Behind the drive housing, a crawler's two wheel cases need a tie that keeps them 170 mm apart and upright.

Each case offers an upright lug, 44 mm wide along the crawler. Its inner face is 85 mm from the middle plane. Two M6 screws come through it from outside, 12 mm ahead of and behind the lug's centre, at one height, and reach 10 mm past its face. The lug ends 8 mm above the screws.

On a flat floor the wheels push this end of each case up with about 142 N, 130 mm outside the lug's inner face. Count on sewage and grit. Nothing else is fixed to this piece. We build 15 crawlers a year, with one in each.

The load is mostly bending: 142 N × 130 mm = 18 N m, which tries to spread the cases under the tie. A thin strut would hold the distance but not the angle, so I use a bar with broad, square ends.

It is 170 × 44 × 14 mm in 6061-T6. The 44 mm matches the lugs, so the whole width bears on them. The 14 mm height leaves 4 mm of metal above and below the M6 threads and ends 1 mm under the lugs' top. Bending gives 18,500 / (44 × 14² / 6) = 13 MPa.

Each end has two M6 threads, 12 mm deep, so the screws can't bottom with their 10 mm. The bar is milled all round, because its ends set the distance and squareness of the cases. The end holes are drilled and tapped in a jig.

The part in OpenSCAD (millimetres):

```openscad
// Cross plate.

$fn = 96;

PITCH = 1;  // ISO metric coarse, M6
CASE_X = 85;
CASE_LUG_W = 44;
CASE_LUG_HOLE = 12;
TUB_W = 2 * CASE_X;
CROSS_T = 14;
SCREW = 6;
DEPTH = 12;
eps = 0.01;

// A finished diameter in a drilled hole that runs on to end, with the drill's point.
module blind(d, depth, core, end) {
    rotate_extrude()
        polygon([
            [0, eps],
            [d / 2, eps],
            [d / 2, -depth],
            [core / 2, -depth],
            [core / 2, -end],
            [0, -end - core / 2 * tan(20)]
        ]);
}

module tapped(d, depth, pitch) {
    blind(d, depth, d - pitch, depth + 2 * pitch);
}

// A bar along x with two tapped holes in each end.
module cross_bar(length, width, height, screw, pitch, apart, depth) {
    difference() {
        cube([length, width, height], center = true);
        for (s = [-1, 1], e = [-1, 1])
            translate([s * length / 2, e * apart, 0])
                rotate([0, s * 90, 0])
                    tapped(screw, depth, pitch);
    }
}

cross_bar(TUB_W, CASE_LUG_W, CROSS_T, SCREW, PITCH, CASE_LUG_HOLE, DEPTH);
```
